In a spring-applied brake, this part is pushed by six springs of 153 N onto a friction disc with a lining from 62 to 85 mm across, and is drawn back 0.2 mm by a ring magnet of 110 mm outside and 46 mm inside diameter. On a 97 mm circle round the axis stand the springs, 8 mm thick, at 0, 60, 120, 180, 240 and 300 degrees, three fixed steel sleeves of 10 mm at 30, 150 and 270 degrees, which guide it and take its 15 N m, and three screw heads of 10 mm at 90, 210 and 330 degrees, which it must clear. A splined hub of 42 mm turns inside it, the gap may vary by only 0.04 mm either way, and 3,000 are needed a year.

It has to carry magnetic flux, stay flat and slide freely, so it is a plain disc of mild steel. Laser cutting from 6 mm plate gives the outline without a press tool. Both faces are then ground to 5.5 mm, because its thickness goes straight into the air gap.

The outside matches the magnet's 110 mm, so the outer pole pulls on it everywhere but at the notches. The 50 mm bore clears the hub by 4 mm all round.

Sleeves and screw heads pass through notches that are open to the rim. Those for the sleeves are 10.3 mm wide, which gives 0.15 mm a side to slide; each takes 15 N m / (3 x 48.5 mm) = 103 N. Those for the screw heads are 11 mm wide and touch nothing. The springs press on the full metal between the notches.

CAD program (OpenSCAD, mm):

```openscad
// Brake armature.

$fn = 180;

BRAKE_D = 110;
BRAKE_PCD = 97;
BRAKE_SCREWS = [90, 210, 330];
SLEEVES = [30, 150, 270];
BRAKE_HEAD_WAY = 11;
ARMATURE_T = 5.5;
ARMATURE_BORE = 50;
SLEEVE_D = 10;
SLEEVE_PLAY = 0.3;
CORNER_R = 1;

// Radial slots, open at the rim
module slots(angles, wide) {
    for (a = angles)
        rotate(a)
            hull()
                for (x = [0, SLEEVE_D])
                    translate([BRAKE_PCD / 2 + x, 0])
                        circle(d = wide);
}

linear_extrude(height = ARMATURE_T)
    difference() {
        // Round the corners between the slots and the rim
        offset(r = CORNER_R)
            offset(delta = -CORNER_R)
                difference() {
                    circle(d = BRAKE_D);
                    slots(SLEEVES, SLEEVE_D + SLEEVE_PLAY);
                    slots(BRAKE_SCREWS, BRAKE_HEAD_WAY);
                }
        circle(d = ARMATURE_BORE);
    }
```
